An inspection drone of about 3.4 kg lands inside tanks, where weld beads and stiffeners can stand up between its feet and strike the belly. Design the pad that takes this contact at each of the belly's four corners; 400 are needed a year. It sits on the flat underside of a painted aluminium sheet, 16 mm above the ground, in a free strip 10 mm wide and 58 mm long beside a bend. It must slide off an edge without catching, and work from -20 to +50 °C in wet and dirt.

The pad has to cushion a knock and let the belly slide on, so I want a soft, rounded strip with no screw heads. EPDM stays elastic at -20 °C and stands water. The section is half an ellipse, 7 mm wide and 3 mm high. Its flat side gives a bonding face that fits the 10 mm strip with room for placing it by hand, and 13 mm of ground clearance remain.

The strip is 40 mm long at the sheet. Both ends are cut at 45 degrees, so the crest is only 34 mm long; a square end would catch on a bead and peel the bond. One profile, sawn to length on the bevel, gives all the pads without a mould for single pieces.

The model, in FreeCAD:

```python
"""Skid. Half-round rubber strip; its ends are cut flat on a bevel.
Drawn standing on end: the bonding face lies at y = 0, the crest at y = -3, and the length runs along z."""

import math
import FreeCAD as App
import Part
from FreeCAD import Vector

SKID_LENGTH, SKID_W, SKID_H, SKID_BEVEL = 40, 7, 3, 45

short = SKID_LENGTH / 2 - SKID_H * math.tan(math.radians(SKID_BEVEL))

arc = Part.Ellipse(Vector(0, 0, 0), SKID_W / 2, SKID_H).toShape(math.pi, 2 * math.pi)
chord = Part.makeLine(Vector(SKID_W / 2, 0, 0), Vector(-SKID_W / 2, 0, 0))
profile = Part.Face(Part.Wire([arc, chord]))
skid = profile.extrude(Vector(0, 0, SKID_LENGTH / 2)).fuse(profile.extrude(Vector(0, 0, -SKID_LENGTH / 2)))

points = [(SKID_H, short - SKID_LENGTH), (SKID_H, SKID_LENGTH - short), (-2 * SKID_H, 2 * short - SKID_LENGTH / 2), (-2 * SKID_H, SKID_LENGTH / 2 - 2 * short)]
outline = Part.Face(Part.makePolygon([Vector(-SKID_W, y, z) for y, z in points + points[:1]]))
skid = skid.common(outline.extrude(Vector(2 * SKID_W, 0, 0))).removeSplitter()

result = skid
Part.show(result)
```
